A battery pack of 200 g, 75 mm long and 38 mm square with its long edges rounded to 9.4 mm, lies in a closed bay on the underside of a robot vacuum, and must not rattle when the robot bumps into things. With the door shut, 1.4 mm remains between the pack and the bay's roof, and this part fills that gap; a window for a plug begins in the roof 39 mm from the middle of the pack, along its length, and must stay free. The pack is changed from below every few years, and 100,000 pads are needed a year.

The gap varies with every pack and door, so the filler has to be springy: a piece of soft foam, 2 mm thick, squeezed to 1.4 mm. That is 30 % and leaves travel both ways.

It measures 60 × 30 mm. The length stops 9 mm short of the plug's window, and the width more than covers the flat top of the pack, which is 38 - 2 × 9.4 = 19 mm. Soft polyurethane foam gives about 7 kPa at this squeeze, so 60 × 19 mm presses with some 8 N. The pack weighs 2 N, so it stays put in a knock of several g, and the door still closes by hand.

The pad is glued to the roof, where it stays when the pack is changed. A plain rectangle with 1 mm corners, die-cut from sheet, wastes little foam.

CAD program (build123d, mm):

```python
"""Battery pad."""

from build123d import *

TAPE = (20, 40, 1)
ROLLER_R = 19
TUBE_L = 148
FIN_T = 1
FIN_ROOT = 7.6
THROAT_W = 48
THROAT_Z0 = 26
INLET_Z1 = 45
BLADE_L = 148
BLADE_W = 13
FILTER_W = 61
FILTER_H = 43.4
MESH_Z = 1.5
PREFILTER_Z = 2
PLEATS_Z = 5
OUTLET_W, OUTLET_Z0, OUTLET_Z1 = 54, 22, 53
FAN_INLET = 26
SHEETS = {
    "inlet_gasket": (THROAT_W + 12, INLET_Z1 - THROAT_Z0 + 12, 4, THROAT_W + 1, INLET_Z1 - THROAT_Z0 + 1),
    "outlet_gasket": (OUTLET_W + 11, OUTLET_Z1 - OUTLET_Z0 + 11, 3, OUTLET_W + 1, OUTLET_Z1 - OUTLET_Z0 + 1),
    "fan_gasket": (FAN_INLET + 10, None, 3, FAN_INLET, None),
    "filter_gasket": (FILTER_W - 0.4, FILTER_H - 0.4, 3, FILTER_W - 7, FILTER_H - 7),
    "prefilter": (FILTER_W - 4.5, FILTER_H - 4.5, PLEATS_Z - PREFILTER_Z, 0, 0),  # open-celled, as is the exhaust foam
    "exhaust_foam": (52, 32, 3, 0, 0),
    "battery_pad": (60, 30, 2, 0, 0),
    "glass_tape": (*TAPE, 0, 0),
    "inlet_flap": (THROAT_W + 4, INLET_Z1 - THROAT_Z0 + 10, 0.5, 0, 0),
    "roller_fin": (TUBE_L, ROLLER_R - FIN_ROOT, FIN_T, 0, 0),
    "floor_blade": (BLADE_L, BLADE_W, 1, 0, 0),
    "felt_washer": (16, None, 2, 6.6, None),
    "brush_seal": (13, None, 1, 5.2, None),  # felt: it keeps hair out and hardly drags
    "filter_mesh": (FILTER_W - 4.5, FILTER_H - 4.5, PREFILTER_Z - MESH_Z, 0, 0),
}
name = "battery_pad"

w, h, t, hole_w, hole_h = SHEETS[name]
with BuildPart() as piece:
    with BuildSketch():
        RectangleRounded(w, h, 1) if h else Circle(w / 2)
        if hole_w:
            RectangleRounded(hole_w, hole_h, 1, mode=Mode.SUBTRACT) if h else Circle(hole_w / 2, mode=Mode.SUBTRACT)
    extrude(amount=t)

result = piece.part
```
